A toy robot stands on two dummy tracks that turn at the hips. One design must serve left and right, and this is its inner side. Datum: the hip axis on the joint face.

1. The pelvis has an upright flat land about 20 × 6 mm, with a peg 4 mm across and 0.7 mm high on the axis. Its foot reaches 16 mm below the axis and must clear the table.
2. A magnet 8 × 3 mm sits on the axis, with as little plastic over it as is safe.
3. The robot weighs 87 g. Its centre of mass is about 54 mm above the table and up to 4 mm ahead of the hip. It must stand on a 5° slope.
4. Hanging arms come down to 21 mm above the axis, ahead of it. There are 25 mm outward for the whole track.
5. An outer plate follows this part's outline. The magnet stays shut in if the outer seam opens.
6. Both flat sides are printed. A thumb may press them with 100 N.
7. 60,000 a year.

Serving both sides with one block calls for symmetry, so the outline is a teardrop with the hip on its centre line. Turned over, its other straight edge becomes the sole. The ends have radii of 20 and 13.7 mm, which puts the axis 16.5 mm above the table and the pelvis's foot clear of it.

The sole reaches 16 mm ahead of the hip. On a 5° slope the centre of mass moves 54 × tan 5° = 4.7 mm, and with the 4 mm offset that makes 8.7 mm, inside the sole.

It is an injection-moulded ABS tub with 1.4 mm walls, gated at the rear end so that both soles stay flat. The socket is in the floor, along the mould's pull, and leaves 0.9 mm of skin under the magnet. A round well takes the magnet and is welded to the plate as a second closure. Six hollow posts hold up the large flat sides.

CAD program (CadQuery, mm):

```python
"""Track tub. The hip axis is z; the joint face lies on z = 0, and z runs outward from the pelvis.

x runs to the rear along the centre line, which rises 9.8° that way when the sole is on the table.
"""

import math
import cadquery as cq

WALL = 1.4  # round a tub
FACE_WALL = 1.4  # the flat sides of head, arms and tracks
RIB = 0.95  # a post's wall at its root: two thirds of the face that it stands on, against sink marks
POST_BORE = 2  # hollow posts keep the flat sides under 30 MPa of tension when a thumb presses with 100 N
DRAFT = 0.5  # of the posts
LIMB_DRAFTS = (1, 0.6)  # the walls of arms and tracks, outside and inside
EDGE_R = 1.2  # round the flat sides
INSIDE_R = 0.6  # where walls meet inside
ROOT_R = 0.3  # at the roots of posts
MAGNET_D = 8
MAGNET_PLAY = 0.2
SKIN = 0.9  # the plastic between the socket and the magnet
POCKET_D = MAGNET_D + MAGNET_PLAY
WELL_D = POCKET_D + 0.1  # the bore of the wide post that takes a limb's magnet
WELL_WALL = 1.05  # at its root, behind the face that the body hides
PEG_D, PEG_H = 4, 0.7
PEG_R = 0.2  # round its tip, and the lead-in of a socket
PEG_DRAFT = 5
SOCKET_D = PEG_D + 0.3
SOCKET_H = PEG_H + 0.2  # so that the land bears, and not the peg's tip
SOCKET_SKIN = SOCKET_H + SKIN  # from a face to the magnet under its socket
TRAP = 0.25  # a square rebate outside the land takes the flash, and leaves a hairline round the block's side
STEP_DRAFT = 2
RIDGE_H = 0.3  # energy directors melt flat in the weld; they are drawn as moulded, sunk in the face that they meet
RIDGE_W = 0.5  # in the middle of the land
RIDGE_TIP = 0.1


def lean(height, draft=DRAFT):
    """How far a drafted wall leans over that height."""
    return height * math.tan(math.radians(draft))


BLOCK_T = 19.5
TUB_SEAM = BLOCK_T - FACE_WALL
TUB_PARTING = TUB_SEAM - TRAP
POST_H = BLOCK_T / 2 - FACE_WALL  # tub and cover each carry half of a post, which keeps the cores short and the roots thin
REAR_R, REAR_X = 20, 20.8
FRONT_R, FRONT_X = 13.7, -16.2
TRACK_POSTS = [(x, side * y) for x, y in ((-16, 4), (13.5, 7), (27, 6)) for side in (-1, 1)]


def outline(inset=0, z=0):
    """The outline of tangents and arcs round the track's two circles, set in by inset, at height z."""
    nx = (FRONT_R - REAR_R) / (REAR_X - FRONT_X)
    ny = math.sqrt(1 - nx**2)
    rear, front = REAR_R - inset, FRONT_R - inset
    return (
        cq.Workplane("XY", origin=(0, 0, z))
        .moveTo(FRONT_X + front * nx, -front * ny)
        .lineTo(REAR_X + rear * nx, -rear * ny)
        .threePointArc((REAR_X + rear, 0), (REAR_X + rear * nx, rear * ny))
        .lineTo(FRONT_X + front * nx, front * ny)
        .threePointArc((FRONT_X - front, 0), (FRONT_X + front * nx, -front * ny))
        .close()
    )


def frustum(inset, top_inset, z, height):
    """The solid between the outline at z and the one at its top."""
    wires = [outline(inset, z).val(), outline(top_inset, z + height).val()]
    return cq.Workplane(obj=cq.Solid.makeLoft(wires, True))


def director(wall, z):
    """The energy director in the middle of the weld land on a wall's top."""
    inset = (TRAP + wall) / 2
    outer = frustum(inset - RIDGE_W / 2, inset - RIDGE_TIP / 2, z, RIDGE_H)
    inner = frustum(inset + RIDGE_W / 2, inset + RIDGE_TIP / 2, z, RIDGE_H)
    return outer.cut(inner)


def post(bore, tall, thick=RIB):
    """A hollow post that stands on z = 0, with a rounded root. Its pointed top is its energy director, and the bore's lead-in."""
    inner, outer = bore / 2, bore / 2 + thick
    mouth, rim = inner + lean(tall), outer - lean(tall)
    point = [((mouth + rim + side * RIDGE_TIP) / 2, tall + RIDGE_H) for side in (1, -1)]
    root = [
        (inner, 0),
        (inner - 2 * ROOT_R, 0),
        (inner - 2 * ROOT_R, -ROOT_R),
        (outer + 2 * ROOT_R, -ROOT_R),
        (outer + 2 * ROOT_R, 0),
        (outer, 0),
    ]
    return (
        cq.Workplane("XZ")
        .polyline([*root, (rim, tall), *point, (mouth, tall)])
        .close()
        .revolve(360, (0, 0, 0), (0, 1, 0))
        .edges("%CIRCLE")
        .filter(lambda e: abs(e.Center().z) < 1e-3 and inner - ROOT_R < e.radius() < outer + ROOT_R)
        .fillet(ROOT_R)
    )


def socket(deep=SOCKET_H):
    """The room of a socket, sunk upward from a face at z = 0, with its lead-in."""
    mouth, floor = SOCKET_D / 2, SOCKET_D / 2 - lean(deep - PEG_R, PEG_DRAFT)
    return (
        cq.Workplane("XZ")
        .polyline([(0, -PEG_R), (mouth + 2 * PEG_R, -PEG_R), (mouth, PEG_R), (floor, deep), (0, deep)])
        .close()
        .revolve(360, (0, 0, 0), (0, 1, 0))
        .faces(">Z")
        .edges()
        .fillet(PEG_R)
    )


def tub(posts, drafts):
    """An open tub. Its cover is welded to the top of its wall and to its posts."""
    outside, inside = drafts
    body = outline(z=TUB_PARTING).extrude(-TUB_PARTING, taper=outside).faces("<Z").edges().fillet(EDGE_R)
    body = body.union(outline(TRAP, TUB_PARTING).extrude(TRAP, taper=STEP_DRAFT))
    room = (
        outline(WALL, TUB_SEAM)
        .extrude(-(TUB_SEAM - FACE_WALL), taper=inside)
        .faces("<Z")
        .edges()
        .fillet(INSIDE_R)
    )
    body = body.cut(room).union(director(WALL, TUB_SEAM))
    hollow_post = post(POST_BORE, POST_H)
    for x, y in posts:
        body = body.union(hollow_post.translate((x, y, FACE_WALL)))
    return body


well = post(WELL_D, POST_H, thick=WELL_WALL).translate((0, 0, FACE_WALL))
well_floor = (
    cq.Workplane("XY", origin=(0, 0, FACE_WALL))
    .circle((WELL_D + WELL_WALL) / 2)
    .extrude(SOCKET_SKIN - FACE_WALL)
)

result = tub(TRACK_POSTS, LIMB_DRAFTS).union(well).union(well_floor).cut(socket())
```
